This is the standing half of a variable vacuum capacitor, and it must give at least 286 pF by overlap with a moving set of ten concentric cylinders, while holding 10 kV peak on test. Measured from the inner face of the end plate that carries it, the moving rims come down to 4.5 mm and their base to 13.7 mm; those cylinders have outside diameters from 63.6 down to 20.4 mm in steps of 4.8, walls of 0.6 mm, and may stand 0.12 mm off centre. The plate has a centring pilot 15.97 mm across and 1 mm high, a collar of 69.6 mm bore at the same potential surrounds the part, it is joined and sealed in at 800 °C under high vacuum, and 3,000 are needed a year.

The moving cylinders leave slots 1.8 mm wide. A 0.6 mm wall in the middle of each leaves 0.6 mm of vacuum on both sides, or 0.48 mm at worst: 21 kV/mm at 10 kV. One more cylinder outside and one inside the moving set make eleven, and 20 gaps.

The base is 3 mm thick and the cylinders are 9.2 mm high. Their rims end at 12.2 mm, 1.5 mm short of the opposite base, and overlap by 7.7 mm. At 38.4 pF/mm that gives 296 pF. Rims are rounded to 0.2 mm, because sharp edges start flashover.

Oxygen-free copper conducts well and gives off little gas. It is cold extruded, which suits straight walls on a thick base, then skimmed and electropolished.

A recess of 16 mm by 1.1 mm fits over the pilot with 0.03 mm play. A 2 mm hole through the base vents it, so no gas stays trapped there.

The part in OpenSCAD (millimetres):

```openscad
// Fixed electrode.

$fn = 240;
eps = 0.01;

EDGE = 0.3;
// in the fixed electrode, which a pilot on the plate centres
RECESS_D = 16;
RECESS_DEPTH = 1.1;
VENT_D = 2;
FIXED_N = 11;
FIXED_R = 33;
WALL = 0.6;
GAP = 0.6;
CYLINDER_H = 9.2;
RIM_R = 0.2;
FIXED_BASE_D = 67;
BASE_T = 3;
FIXED_RADII = [for (k = [0 : FIXED_N - 1]) FIXED_R - 2 * (WALL + GAP) * k];

module rim(r, z) {
    translate([r, z]) circle(RIM_R, $fn = 32);
}

// Half section of the base, with its upper edge rounded.
module base_profile(base_d) {
    hull() {
        square([base_d / 2, BASE_T - RIM_R]);
        square([base_d / 2 - RIM_R, BASE_T]);
        rim(base_d / 2 - RIM_R, BASE_T - RIM_R);
    }
}

// Half section of one cylinder, rooted in the base.
module wall_profile(r) {
    top = BASE_T + CYLINDER_H;
    hull() {
        translate([r - WALL, BASE_T / 2])
            square([WALL, top - RIM_R - BASE_T / 2]);
        rim(r - WALL + RIM_R, top - RIM_R);
        rim(r - RIM_R, top - RIM_R);
    }
}

// The back of the base lies on z = 0; the cylinders have rounded rims against flashover.
module electrode_profile(base_d, radii) {
    base_profile(base_d);
    for (r = radii) wall_profile(r);
}

module recess_profile() {
    r = RECESS_D / 2;
    polygon([
        [-eps, -eps],
        [r + EDGE + eps, -eps],
        [r, EDGE],
        [r, RECESS_DEPTH],
        [-eps, RECESS_DEPTH]
    ]);
}

rotate_extrude()
    difference() {
        electrode_profile(FIXED_BASE_D, FIXED_RADII);
        recess_profile();
        // no gas stays shut in over the pilot
        translate([-eps, -eps])
            square([VENT_D / 2 + eps, BASE_T + 2 * eps]);
    }
```
